- The moving piston of a gas spring, one a year, in a ground steel tube of 203.6 mm bore. It runs at up to 2.2 m/s with up to 45 bar on either side.
- Rod: 50 mm, from one side, coned to 46 at its face over 3.4 mm, with an M24 thread for a central bolt (head 36 across flats, 15 high). The joint must be gas-tight; a 30 x 3 O-ring is at hand.
- Running parts: two guide rings 15 x 1.5, and a double-acting seal 12 wide for a 187.6 groove.
- Other pistons approach from both sides. Each face must carry four stop pads, 30 mm across, with M8 studs 20 long.
- The pads must miss 14 mm ports 82 mm either side of the axis, and 16 mm wells on a 50 radius at 45°.
- Length: at most 100 mm. Dry to damp air.

Metal must never touch the ground bore, so the body is 202.8 mm, 0.4 clear all round, and only rings and seal run. The seal sits in the middle with a guide ring on each side, 49 mm apart between centres. That arrangement takes 80 mm of length.

The rod enters a 50.06 seat 14 mm deep, which centres it. Behind the rod's face a groove 2.4 deep and 3.6 wide squeezes the 3 mm O-ring, which fills 82% of it, and its 36.2 wall backs the ring against gas that comes along the bolt. In a plain recess, open to the 25 bolt hole, gas from the rod's side, at up to 45 bar, could push the ring inward and leak past it. So a collar 29 outside stands round the bolt hole, level with the seat's floor, and backs the ring from within. The bolt's head sinks into a well 56 wide and 22 deep.

The pads sit on a 78 radius at 45°, between the ports and outside the wells opposite. Their threads are 23 deep.

It is turned from S355 in two set-ups, as a single piece needs no forging, then tapped in a jig and nickel-plated against damp.

CAD program (build123d, mm):

```python
"""Spring piston; the rod enters at z = 0. Its stop pads (CUSHION) push the other pistons back when those are released."""

import math
from build123d import *

PITCH = {3: 0.5, 4: 0.7, 5: 0.8, 6: 1, 8: 1.25, 10: 1.5, 12: 1.75, 14: 1.5, 16: 2, 18: 1.5, 20: 2.5, 22: 1.5, 24: 3, 27: 2, 30: 3.5, 33: 3.5, 36: 4, 42: 4.5}
TAP_DRILL = {3: 2.5, 4: 3.3, 5: 4.2, 6: 5, 8: 6.8, 10: 8.5, 12: 10.2, 14: 12.5, 16: 14, 18: 16.5, 20: 17.5, 22: 20.5, 24: 21, 27: 25, 33: 29.5, 42: 37.5}
CLEAR = {3: 3.4, 4: 4.5, 5: 5.5, 6: 6.6, 8: 9, 10: 11, 12: 13.5, 16: 17.5, 20: 22, 24: 25, 30: 31, 36: 39, 42: 44}
DRILL_POINT = 0.3  # of the diameter, 118 degrees
SPRING_ROD = 50
CUSHION_R = 78
CUSHION_STUD = 20
SPRING_PISTON_D, SPRING_PISTON_L, PISTON_GROOVES = 202.8, 80, ((8, 15, 200.6), (34, 12, 187.6), (57, 15, 200.6))
ROD_PILOT, ROD_RING_SEAT, ROD_COLLAR_D, BOLT_WELL = 14, (36.2, 2.4), 29, (56, 22)  # the collar backs the rod's O-ring from within


def sin(degrees):
    return math.sin(math.radians(degrees))


def cos(degrees):
    return math.cos(math.radians(degrees))


def clock(radius, angle):
    return radius * sin(angle), radius * cos(angle)


def circle_of(radius, count, offset=0.5):
    return [clock(radius, 360 / count * (k + offset)) for k in range(count)]


UP, DOWN = (0, 0, 1), (0, 0, -1)


def plain(at, along, d, depth, **more):
    """A drilled hole; depth is that of its full diameter."""
    return dict(at=tuple(at), along=tuple(along), d=d, depth=depth, **more)


def tapped(at, along, size, length, depth=None):
    """A tapped hole; a blind one is drilled three pitches deeper than its thread."""
    return plain(at, along, TAP_DRILL[size], depth or length + 3 * PITCH[size], tap=size, tap_depth=length, pitch=PITCH[size])


def drill(holes, clean=True):
    """Cuts holes in the part that is being built."""
    tools = []
    for hole in holes:
        r, depth = hole["d"] / 2, hole["depth"]
        side = [(r, -1)]
        if "ream" in hole:
            side = [(hole["ream"] / 2, -1), (hole["ream"] / 2, depth)]
        if "tap" in hole:
            side = [(hole["tap"] / 2, -1), (hole["tap"] / 2, hole["tap_depth"]), (r, hole["tap_depth"])]
        if "countersink" in hole:
            side = [(hole["countersink"] / 2 + 1, -1), (r, hole["countersink"] / 2 - r)]
        section = Face(Wire.make_polygon([(u, 0, v) for u, v in [(0, -1), *side, (r, depth), (0, depth + 2 * r * DRILL_POINT)]]))
        tools.append(Plane(hole["at"], z_dir=hole["along"]) * Solid.revolve(section, 360, Axis.Z))
    add(tools, clean=clean, mode=Mode.SUBTRACT)


def outline(points, mode=Mode.ADD):
    """A polygon in the sketch that is being built, whichever way its points run."""
    turn = sum(a[0] * b[1] - a[1] * b[0] for a, b in zip(points, [*points[1:], points[0]]))
    Polygon(*(points if turn > 0 else points[::-1]), align=None, mode=mode)


def turned(profile, holes=()):
    """A round piece from its section: (diameter, z) all round."""
    with BuildPart() as part:
        with BuildSketch(Plane.XZ):
            outline([(d / 2, z) for d, z in profile])
        revolve(axis=Axis.Z)
        if holes:
            drill(holes)
    return part.part


def grooved(d, grooves, start=0):
    """The points of a section along diameter d, past grooves (z, width, diameter)."""
    return [p for z, w, root in grooves for p in ((d, start + z), (root, start + z), (root, start + z + w), (d, start + z + w))]


CUSHIONS = circle_of(CUSHION_R, 4)
CUSHION_HOLES = [tapped((*p, z), way, 8, CUSHION_STUD + 3) for z, way in ((0, UP), (SPRING_PISTON_L, DOWN)) for p in CUSHIONS]
PISTON_SEAT = [(SPRING_ROD + 2, 0), (SPRING_ROD + 0.06, 0.97), (SPRING_ROD + 0.06, ROD_PILOT), (ROD_RING_SEAT[0], ROD_PILOT), (ROD_RING_SEAT[0], ROD_PILOT + ROD_RING_SEAT[1]),
               (ROD_COLLAR_D, ROD_PILOT + ROD_RING_SEAT[1]), (ROD_COLLAR_D, ROD_PILOT), (CLEAR[24], ROD_PILOT)]
PISTON_WELL = [(BOLT_WELL[0], SPRING_PISTON_L), (BOLT_WELL[0], SPRING_PISTON_L - BOLT_WELL[1]), (CLEAR[24], SPRING_PISTON_L - BOLT_WELL[1])]
inside = [*PISTON_WELL, *PISTON_SEAT[::-1]]
holes = CUSHION_HOLES

d, length = SPRING_PISTON_D, SPRING_PISTON_L

result = turned([(d - 2, 0), (d, 1), *grooved(d, PISTON_GROOVES), (d, length - 1), (d - 2, length), *inside], holes)
```
